A turntable spindle runs in a matched pair of angular contact bearings, 50 x 80 x 16, set back to back, whose preload is ground into their faces. Their outer rings stand 54 apart in an 80 H6 steel bore, and this part keeps them there. The outer rings' lands begin at a diameter of 70. The inner rings have a spacer of their own, 60 outside and 50.1 inside, which turns within it. A retainer and a nut clamp the outer and inner rings alike, with 7.5 kN each. It is needed 30 times a year.

Preload survives only if this spacer and the inner one stay equally long, under load as well as on the bench. It is turned from C45 steel tube, and both spacers are ground side by side to 54, within 0.002 of each other.

The bore is 72, so it bears on the outer rings alone and clears the turning spacer by 6. The outside is 79.9, which slides into the ground bore without disturbing the bearings' fit.

That wall has 943 mm² of section. Under 7.5 kN it shortens by 7,500 x 54 / (943 x 210,000) = 2.0 µm. The inner spacer, with 856 mm², shortens by 2.3 µm, so the clamped lengths still agree within about 0.3 µm. Clamping the outer rings much harder than the inner ones would shorten this one alone and take preload away.

CAD program (CadQuery, mm):

```python
"""Spin outer spacer."""

import cadquery as cq

EASY = 0.1  # play of an easy fit: a dowel's in the other piece, a spacer's, a retainer's
LEAD = 0.5  # lead-in chamfer
ROOM = 21  # deck to lid
STACK_END = -10
SMALL_BEARING = (50, 80, 16)  # 7010 and 6010
SMALL_NUT = (50, 1.5, 70, 61, 11)  # KM10: thread, pitch, outside, face, width
TILT_STACK = 34
SMALL_NUT_SEAT = STACK_END - TILT_STACK - 1 - SMALL_NUT[4]
SMALL_LIP = 74
TAIL_END = -115
SPIN_DECK = TAIL_END + ROOM
SPIN_BEARING_TOP = 48
REAR_BEARING_Z = SPIN_DECK - SMALL_NUT_SEAT
SPIN_SPACING = SPIN_BEARING_TOP - REAR_BEARING_Z - 2 * SMALL_BEARING[2]


def sleeve(bore, outside, long):
    return (
        cq.Workplane("XY")
        .circle(outside / 2)
        .circle(bore / 2)
        .extrude(long)
        .edges("%CIRCLE")
        .edges(cq.selectors.RadiusNthSelector(-1))
        .chamfer(0.3)
        .edges("%CIRCLE")
        .edges(cq.selectors.RadiusNthSelector(0))
        .chamfer(LEAD)
    )


result = sleeve(SMALL_LIP - 2, SMALL_BEARING[1] - EASY, SPIN_SPACING)
```
